A small pinion is needed for the shaft of a brushed servo motor. The shaft is 1.5 mm in diameter and stands 3.5 mm out of the motor's face, which is the datum. A boss on that face is 1.1 mm high.

The pinion drives a nylon wheel with 50 teeth, module 0.3, 20 degrees, shift -0.4, teeth 0.04 mm thin, at 9.0 mm centres. It is moulded 0.04 mm under size on the radius, since nylon grows in damp air. The wheel's teeth span 1.9 to 3.0 mm above the face, and it floats by about 0.1 mm each way. The reduction is 5:1.

Once the pinion is on, the motor is pushed into its seat through a bore of 4.25 mm, so everything must pass that. Above, the space ends at 3.8 mm.

It turns at up to 17,500 rpm and carries 0.0024 N m at stall, reversing all the time. It must not slip on the shaft. Quantity: 200,000 a year.

Ten teeth follow from the 5:1 reduction. With so few, a standard 20 degree profile is undercut and leaves only 0.39 mm of metal between tooth root and bore. The shift of +0.4 that matches the wheel nearly removes the undercut and raises that wall to 0.5 mm. The tips come to 3.84 mm, so the pinion passes the 4.25 mm bore.

Free-cutting brass turns and hobs quickly and runs well against nylon; the tooth force is only 0.0024 / 0.0015 = 1.6 N. The blank is turned from rod, reamed, and hobbed on that bore, so the teeth run true to the shaft.

The bore is 1.48 mm, a press fit 0.02 mm tight, with a 0.1 mm chamfer at one end. A length of 2 mm, flush with the shaft's end, covers the wheel's 1.1 mm face with 0.3 mm or more to spare on each side, float included, and gives the press fit more grip.

The part in CadQuery (millimetres):

```python
"""Motor pinion. z = 0 is its plain end, not the motor's face; on the shaft it spans 1.5 to 3.5 mm above that face."""

from math import acos, cos, pi, radians, sin, tan
import cadquery as cq

STAGE_1 = dict(module=0.3, pinion=10, shift=0.4, pressure_angle=20, thinning=0)
PINION_L = 2
PINION_BORE = 1.48  # reamed, 0.02 tight


def polar(radius, angle):
    return radius * cos(angle), radius * sin(angle)


def gear_outline(stage, teeth, shift, thinning, turn):
    """Involute teeth with round roots; at turn = 0 a tooth points along +x."""
    module, alpha, pitch = stage["module"], radians(stage["pressure_angle"]), 2 * pi / teeth
    base = module * teeth / 2 * cos(alpha)
    tip = module * (teeth / 2 + 1 + shift)
    root = tip - 2.25 * module
    start = max(base, root + 0.3 * module)

    def half(radius):
        at = acos(base / radius)
        return (pi / 2 + 2 * shift * tan(alpha) - thinning / module) / teeth + tan(alpha) - alpha - tan(at) + at

    middle = (start + tip) / 2
    outline = cq.Workplane("XY").moveTo(*polar(start, turn * pitch - half(start)))
    for k in range(teeth):
        a = (k + turn) * pitch
        outline = (
            outline
            .threePointArc(polar(middle, a - half(middle)), polar(tip, a - half(tip)))
            .threePointArc(polar(tip, a), polar(tip, a + half(tip)))
            .threePointArc(polar(middle, a + half(middle)), polar(start, a + half(start)))
            .threePointArc(polar(root, a + pitch / 2), polar(start, a + pitch - half(start)))
        )
    return outline.close()


def pinion_outline(stage, turn=0.5):
    return gear_outline(stage, stage["pinion"], stage["shift"], stage["thinning"], turn)


def bore_outline(diameter, z0, z1, lead_in):
    """Half section of a bore that has a lead-in at z0, for a revolve."""
    way = 1 if z1 > z0 else -1
    return (
        cq.Workplane("XZ")
        .polyline([(0, z0), (diameter / 2 + lead_in, z0), (diameter / 2, z0 + way * lead_in), (diameter / 2, z1), (0, z1)])
        .close()
    )


def bore(diameter, z0, z1, lead_in):
    return bore_outline(diameter, z0, z1, lead_in).revolve(360, (0, 0, 0), (0, 1, 0))


pinion = (
    pinion_outline(STAGE_1, turn=0)
    .extrude(PINION_L)
    .cut(bore(PINION_BORE, PINION_L, 0, 0.1))
)

result = pinion
```
